- Backs up the thin rear wall of a control cabinet where it hangs from a bracket.
- The wall is 2 mm steel sheet, with two 9 mm holes 80 mm apart, one above the other. M8 button-head screws, heads 14 mm across, pass through from inside the cabinet.
- Load at each pair of holes: 200 N down, with the cabinet's weight centred 125 mm out from the wall.
- In the tightest place a side wall stands 36 mm from the line of the holes.
- Indoors. Four a machine, so 800 a year.

The cabinet's weight tries to peel the wall off the upper screw: 200 N × 125 mm = 25 N·m, which over 80 mm is about 310 N. A 14 mm screw head in a 9 mm hole puts that on a narrow ring of 2 mm sheet, which would dish and work loose.

So I put one plate under both heads. It is 4 mm S235, twice the wall's thickness, laser cut to 60 × 130 mm and zinc plated, with no bends or threads. The width leaves 6 mm to the nearest side wall, and the length carries 25 mm past each hole, so the load spreads well beyond the screws.

Joining both holes in one piece keeps the plate from turning as the screws are tightened. The holes are 9 mm to match the wall, and the corners are rounded to 5 mm.

CAD program (CadQuery, mm):

```python
"""Cabinet strap."""

import cadquery as cq

CLEAR = {4: 4.5, 5: 5.5, 6: 6.6, 8: 9}
SHEET = 4
OUTRIGGER_BOLTS = (-40, 40)


result = (
    cq.Workplane("XY")
    .box(60, 130, SHEET)
    .edges("|Z")
    .fillet(5)
    .pushPoints([(0, z) for z in OUTRIGGER_BOLTS])
    .circle(CLEAR[8] / 2)
    .cutThruAll()
)
```
